This split ring winds closed, ring-shaped cores. It is linked through the core by hand, stores wire, then lays one turn per revolution at 1,000 rpm. Sizes in mm.

- It must pass a finished hole of 8 in a coil 25 high, with a 1 mm wire beside it.
- Wire: enamelled copper, 0.2 to 1, pulled with up to 30 N. It pays out over the rim, and its start must be anchored.
- Rollers run on the ring's bore, 67.5 from its axis. A belt's back wraps 158° of the outside, with 80 N in each span.
- A separate joint piece, 32 long, closes the ring. It laps each end by 8 with a hook 0.6 high. One end is brazed; the other slides open sideways without tools. There a sprung catch, 1 wide and 0.2 high, clicks into the ring, 0.45 to 1.2 from the start of the lap.
- 150 a year.

The hole in the coil sets the section. Over a height of 25 the ring bows by 12.5²/(2 × 69.5) = 1.1 mm. A section 5 wide and 4 deep, with inner corners of radius 2, then needs a hole of about 6.3, or 7.3 with the wire beside it.

The rim's groove is 3 deep and 3.5 wide, about 9 mm². At 60 % fill it stores some seven turns, or 3 m, of 1 mm wire. That leaves side walls of 0.75, whose rims are rounded so the enamel isn't scraped. A 1.2 hole through one wall anchors the wire.

42CrMo4 is turned from tube that is already heat-treated, then polished, so no quench can warp the thin ring.

A plain gap would catch wire. Both ends are therefore hooked scarfs, spark-eroded with 0.03 of play to the joint piece. The hook takes the pull, and a small window in the groove's floor receives the catch. The belt also presses the ring onto its rollers with 2 × 80 × sin 79° = 157 N, which bends the joint every turn. The joint's strength is therefore to be tested behind a guard at 1,000 rpm, with 80 N in each span of the belt and 30 N on the wire.

The part in FreeCAD (millimetres):

```python
"""Shuttle. A true circle when it is free: the hook holds it shut, not its spring."""

import math
import FreeCAD as App
import Part
from FreeCAD import Vector

RING_D = 139
RING_DEEP = 4
RING_WIDE = 5
RING_GROOVE, RING_CORNER, RING_LIP = (3, 3.5), 2, 0.35  # depth and width of the wire store; radii of the inner corners and of the rims
RING_IN, RING_OUT = (RING_D - RING_DEEP) / 2, (RING_D + RING_DEEP) / 2
JOINT_L, JOINT_LAP, JOINT_PLAY, JOINT_RADII = 32, 8, 0.03, (0.15, 0.2, 0.25)
HOOK_L, HOOK_DEPTHS, TUCK_L, TUCK_DEPTHS, LEAF_T = 2, (1.8, 2.1, 1.5), 0.8, (2.8, 3.35), 0.5  # depths count from the bore: tip, crest, neck
CATCH_W = 1
CATCH_WINDOW_Y = (-1.45, -0.2)
WIRE_HOLE, WIRE_HOLE_ANGLE = 1.2, 15


def polar(centre, radius, degrees):
    return (centre[0] + radius * math.cos(math.radians(degrees)), centre[1] + radius * math.sin(math.radians(degrees)))


def bearing_to(a, b):
    return math.degrees(math.atan2(b[1] - a[1], b[0] - a[0]))


def outline(points, radii):
    """Edges from the first point to the last, of which the corners in radii {index: radius} are rounded."""
    edges, start = [], points[0]
    for k in range(1, len(points) - 1):
        corner, end, r = points[k], points[k], radii.get(k, 0)
        if r:
            back = (points[k - 1] - corner).normalize()
            ahead = (points[k + 1] - corner).normalize()
            half = back.getAngle(ahead) / 2
            end = corner + back * (r / math.tan(half))
            leave = corner + ahead * (r / math.tan(half))
            middle = corner + (back + ahead).normalize() * (r / math.sin(half) - r)
        edges.append(Part.LineSegment(start, end).toShape())
        start = end
        if r:
            edges.append(Part.Arc(end, middle, leave).toShape())
            start = leave
    edges.append(Part.LineSegment(start, points[-1]).toShape())
    return edges


def shuttle_section():
    """The rims, over which the wire pays out, are fully rounded."""
    half, (deep, wide) = RING_WIDE / 2, RING_GROOVE
    floor, side = RING_OUT - deep, wide / 2
    points = [
        (floor + side, side), (RING_OUT, side), (RING_OUT, half), (RING_IN, half),
        (RING_IN, -half), (RING_OUT, -half), (RING_OUT, -side), (floor + side, -side),
    ]
    points = [Vector(x, 0, z) for x, z in points]
    radii = {1: RING_LIP, 2: RING_LIP, 3: RING_CORNER, 4: RING_CORNER, 5: RING_LIP, 6: RING_LIP}
    groove = Part.Arc(points[-1], Vector(floor, 0, 0), points[0]).toShape()
    return Part.Face(Part.Wire(outline(points, radii) + [groove]))


def joint_corners(play=0):
    """x, y and radius of the joint piece's corners, with play all round: the scarf that opens, at y = 0, then its mirror image, which is brazed."""
    (tip, crest, neck), (under, over), (small, middle, large) = HOOK_DEPTHS, TUCK_DEPTHS, JOINT_RADII
    leaf = [(-1, 0, 0), (LEAF_T, 0, small), (LEAF_T + 0.1, JOINT_LAP / 2, 40), (LEAF_T, JOINT_LAP, large)]
    hook = [(tip, JOINT_LAP, large), (crest, JOINT_LAP - HOOK_L, small), (neck, JOINT_LAP - HOOK_L, middle)]
    tuck = [(under, 0, large), (over, 0, large), (over, TUCK_L, small), (RING_DEEP + 3, TUCK_L, 0)]
    scarfs = leaf + hook + tuck
    scarfs += [(deep, JOINT_L - back, r) for deep, back, r in scarfs[::-1]]
    points, corners = [polar((0, 0), RING_IN + deep, -math.degrees(2 * back / RING_D)) for deep, back, _ in scarfs], []
    for a, b, c, (_, _, r) in zip(points[-1:] + points, points, points[1:] + points, scarfs):
        bend = (bearing_to(b, c) - bearing_to(a, b) + 180) % 360 - 180
        corners.append((*polar(b, play / math.cos(math.radians(bend / 2)), bearing_to(a, b) + bend / 2 + 90), r and r - math.copysign(play, bend)))
    return corners


def joint_outline(play=0):
    corners = joint_corners(play)
    points = [Vector(x, y, 0) for x, y, _ in corners]
    return Part.Face(Part.Wire(outline(points + points[:1], {k: r for k, (_, _, r) in enumerate(corners) if r})))


section, gap = shuttle_section(), joint_outline(JOINT_PLAY)

# the ring starts and ends in the middle of the gap
section = section.rotated(Vector(0, 0, 0), Vector(0, 0, 1), -math.degrees(JOINT_L / RING_D))
ring = section.revolve(Vector(0, 0, 0), Vector(0, 0, 1), 360)
ring = ring.cut(gap.translated(Vector(0, 0, -RING_WIDE)).extrude(Vector(0, 0, 2 * RING_WIDE)))

window = Part.makeBox(
    RING_OUT - RING_IN, CATCH_WINDOW_Y[1] - CATCH_WINDOW_Y[0], CATCH_W,
    Vector(RING_IN, CATCH_WINDOW_Y[0], -CATCH_W / 2),
)
ring = ring.cut(window)

x, y = polar((0, 0), RING_OUT - RING_GROOVE[0] / 2, WIRE_HOLE_ANGLE)
ring = ring.cut(Part.makeCylinder(WIRE_HOLE / 2, RING_WIDE, Vector(x, y, 0)))  # anchors the wire

result = ring
Part.show(result)
```
